Design the main lengthwise member for one side of a welded steel carrier hull with three wheels a side. It ties the wheel bearings' seats together and carries the deck's posts.

Datum: hull centre, at axle height; x outward, y along, z up, in mm.
- It rests on two 50 mm square cross tubes, tops at z 25, centred at y ±893, which end at x 468.
- A 2 mm side wall lies against its outer face at x 515.
- Bearing seats at y 0 and ±720 reach up to z 65. Their upper bolts, M14, at 51 mm each side of the axle and z 51, come 0.5 mm through the wall.
- Four 40 mm square posts stand on it, centred at x 495, y ±300 and ±880.
- A chain runs inside, out to x 406 and up to z 75.
- Load: 2.9 kN spread along it while only the end wheels touch the ground.
- Outdoor use, painted; 20 a year.

Between the end axles the member is a beam of 1,440 mm. Spread over it, 2.9 kN gives 2.9 x 1.44 / 8 = 0.52 kN m.

S235 box tube of 100 x 40 x 1.5, laid flat, has a section modulus of about 6.1 cm³. That makes 86 MPa, without counting the side wall. Its 40 mm height fills the space from the cross tubes to the top of the bearing seats, so it backs their upper bolts. Its 100 mm width carries the posts, reaches over the cross tubes' ends and stays 9 mm from the chain.

It is sawn square at 1,830 mm, which leaves 3 mm at each end for a welded cap, flush with the cross tube. Six 16 mm holes in the outer wall give the bolts' tips room. They also let air out while the ends are welded shut. Once the bolts close them, a 4 mm vent in the underside lets the tube breathe and drain.

The model, in CadQuery:

```python
"""Rail. Its outer wall is opened behind the bearing pads' upper bolts.
Drawn about its own middle, which lies at x 465, y 0, z 45 in the hull; here x runs along the hull, toward its -y, and y points outward."""

import cadquery as cq

TYRE_D = 635
AXLE_Z = TYRE_D / 2
AXLE_PITCH = 720
STATIONS = (-AXLE_PITCH, 0, AXLE_PITCH)
RAIL_W, RAIL_H, TUBE_WALL, RAIL_HALF_L = 100, 40, 1.5, 915
CROSS_W = 50
RAIL_Z = AXLE_Z + CROSS_W / 2
VENT_D = 4  # lets the tube breathe and drain once the bolts close its other holes
BOLT_ROOM = 16
UCF208_BOLTS = 102


def square(pitch):
    return [(i * pitch / 2, j * pitch / 2) for i in (-1, 1) for j in (-1, 1)]


def tube(w, h, wall, length):
    """Box section along x, w wide and h high, cold-formed."""
    corner = 2 * wall
    outside = cq.Workplane("XY").box(length, w, h).edges("|X").fillet(corner)
    inside = cq.Workplane("XY").box(length, w - 2 * wall, h - 2 * wall).edges("|X").fillet(corner - wall)
    return outside.cut(inside)


vent = cq.Workplane("XY").center(AXLE_PITCH / 4, 0).circle(VENT_D / 2).extrude(-RAIL_H)

bolt_room = (
    cq.Workplane("XZ", origin=(0, RAIL_W / 2, 0))
    .pushPoints([(y + u, AXLE_Z + v - RAIL_Z - RAIL_H / 2) for y in STATIONS for u, v in square(UCF208_BOLTS) if v > 0])
    .circle(BOLT_ROOM / 2)
    .extrude(5, both=True)
)

rail = tube(RAIL_W, RAIL_H, TUBE_WALL, 2 * RAIL_HALF_L).cut(vent).cut(bolt_room)

result = rail
```
